- Covers the screw heads round a joint of a robot wrist, and keeps dust and coolant mist out of them.
- It sits on a round aluminium neck of 74 mm diameter. Datum: the neck's end face.
- Six countersunk M3 screws go in radially, 4 mm from the end face. Their countersinks are 7.1 mm wide.
- At three of the four joints a loose plastic ring lies on the neck's last 0.5 mm. The band must keep it pushed toward the end.
- A mechanic must be able to uncover the screws by hand, with no tool, and cover them again.
- It may stand up to 1 mm proud of the neighbouring 76 mm barrel.
- 200 a year.

A closed rubber ring needs no fastener and rolls aside by hand, which is what the mechanic wants. NBR stands up to coolant and oil.

The width follows from the screws. Their countersinks run from 0.4 to 7.6 mm behind the end face, so a band of 7.2 mm, starting at 0.5 mm, covers them but for a sliver of 0.1 mm, and leaves the last half millimetre to the plastic ring.

It is cut with a 72.8 mm bore and a 76 mm outside. On the 74 mm neck it is stretched by 1.6%, enough to stay put and hold the ring forward, yet easy to roll off. The wall is 1.6 mm. Once fitted, the band stands about 0.6 mm proud of the barrel, within the limit.

Rings are sliced from rubber tube; a mould would cost more than a year's supply.

The part in OpenSCAD (millimetres):

```openscad
// Small seam band. z = 0 is its edge farther from the neck's end face; that face lies at z = 7.7.

$fn = 192;
eps = 0.01;

BAND_T = 1;
BAND_STRETCH = 0.6;

branch_r = 37;
band = 7.2;

inside = 2 * (branch_r - BAND_STRETCH);
outside = 2 * (branch_r + BAND_T);
height = band;

difference() {
    cylinder(d = outside, h = height);
    translate([0, 0, -eps])
        cylinder(d = inside, h = height + 2 * eps);
}
```
